- Joins the upper rotor of a small flying toy to its shaft, and lets blade holder and flybar tilt separately.
- Datum: shaft axis, and the holder's pivot level, z = 0.
- Shaft: 1.2 mm, knurled, from below, ending at z 6.2. A loose sleeve ends at z -4.45.
- Blade holder: rocks about the blades' line at z = 0. Its opening is 3.9 mm along the blades and 5.1 across; its seats take 1.2 mm pivots, out to 3.6 mm from the axis.
- Flybar ring: snaps on from above and pivots at z 10.8, on a line 48° anticlockwise from the blades. Cheeks 5 mm apart, with 1.4 mm holes. Two pads 4.6 mm apart and 3.2 mm high must meet the hub at 15° of tilt.
- 3,000 rpm anticlockwise, up to 4.2 mN m in flight; 14.8 mN m from the motor when the blades are blocked.
- Straight-opening mould with side pins; 200,000 a year.

The flybar's stop sets the body: at 15° the pads close to 2 × (2.3 cos 15° - 1.6 sin 15°) = 3.6 mm, so the hub is 3.6 mm across.

Acetal slides well in both sets of pivots and is moulded with them in one piece. The two pairs stand 24° to either side of the parting plane, which shares their 48° equally between the mould's halves.

The shaft is pressed 10.4 mm deep into a bore 0.05 mm under its size. In flight the grip has to bear up to 4.2 mN m / 0.6 mm = 7 N round the shaft, and with the blades blocked 14.8 mN m / 0.6 mm = 25 N. Over the bore's 38 mm² that is 0.65 N/mm², which is little for a press fit on a knurl. A 1 mm cross hole at the shaft's end lets the air out as it goes in, and lies along the mould's pull.

The lower pivots reach 3.4 mm from the axis. The upper ones reach 2.8 mm, so the ring catches 0.3 mm on each, and shoulders keep it centred. A 4 mm collar and a narrow pad stand between the two levels.

The part in CadQuery (millimetres):

```python
"""Upper hub."""

import cadquery as cq

LEAD_IN = 0.3
PRESS = 0.05
FLYBAR_RISE, FLYBAR_ANGLE = 10.8, 42
HUB_D, HUB_FOOT, UPPER_HUB_TOP = 3.6, 4.2, 13.3
HUB_COLLAR, HUB_PAD = (4, 3.9, 0.6), (1.8, 4.2, 8.2)  # diameter, foot and height; width, foot and top
TRUNNION_D, HOLDER_TRUNNION, FLYBAR_TRUNNION, TRUNNION_ROOT_D = 1.2, 3.4, 2.8, 2
TRUNNION_SPLAY = (90 - FLYBAR_ANGLE) / 2
SHAFT_DEPTH = 10.4  # in the hub
RING_OPENING = (5.4, 5)
SHAFT_D = 1.2


def hub_bore():
    """The seat of the shaft in the upper hub."""
    r, foot = (SHAFT_D - PRESS) / 2, -HUB_FOOT
    end = foot + SHAFT_DEPTH
    return (
        cq.Workplane("XZ")
        .polyline([(0, foot), (r + LEAD_IN, foot), (r, foot + LEAD_IN), (r, end), (0, end)])
        .close()
        .revolve(360, (0, 0), (0, 1))
    )


hub = (
    cq.Workplane("XY", origin=(0, 0, -HUB_FOOT))
    .circle(HUB_D / 2)
    .extrude(HUB_FOOT + UPPER_HUB_TOP)
    .faces(">Z")
    .edges()
    .chamfer(LEAD_IN)
)
collar = cq.Workplane("XY", origin=(0, 0, HUB_COLLAR[1])).circle(HUB_COLLAR[0] / 2).extrude(HUB_COLLAR[2])
holder_trunnions = (
    cq.Workplane("YZ")
    .circle(TRUNNION_D / 2)
    .extrude(HOLDER_TRUNNION, both=True)
    .rotate((0, 0, 0), (0, 0, 1), -TRUNNION_SPLAY)
)

# trunnions with a shoulder, which keeps the flybar's ring in the middle
r, root, shoulder = TRUNNION_D / 2, TRUNNION_ROOT_D / 2, RING_OPENING[1] / 2 - 0.02
half = [(FLYBAR_TRUNNION, 0), (FLYBAR_TRUNNION, r), (shoulder, r), (shoulder - 0.2, root)]
flybar_trunnions = (
    cq.Workplane("XY", origin=(0, 0, FLYBAR_RISE))
    .polyline(half + [(-x, y) for x, y in half[::-1]])
    .close()
    .revolve(360, (0, 0), (1, 0))
    .rotate((0, 0, 0), (0, 0, 1), TRUNNION_SPLAY)
)

width, foot, crown = HUB_PAD
pad = cq.Workplane("XY", origin=(0, 0, foot)).rect(width, HUB_COLLAR[0] + 0.1).extrude(crown - foot)

# vent, laid along the mould's pull
vent = (
    cq.Workplane("XZ", origin=(0, 0, SHAFT_DEPTH - HUB_FOOT + 0.3))
    .circle(0.5)
    .extrude((HUB_D + 2) / 2, both=True)
)

result = (
    hub.union(collar)
    .union(holder_trunnions)
    .union(flybar_trunnions)
    .union(pad)
    .cut(hub_bore())
    .cut(vent)
)
```
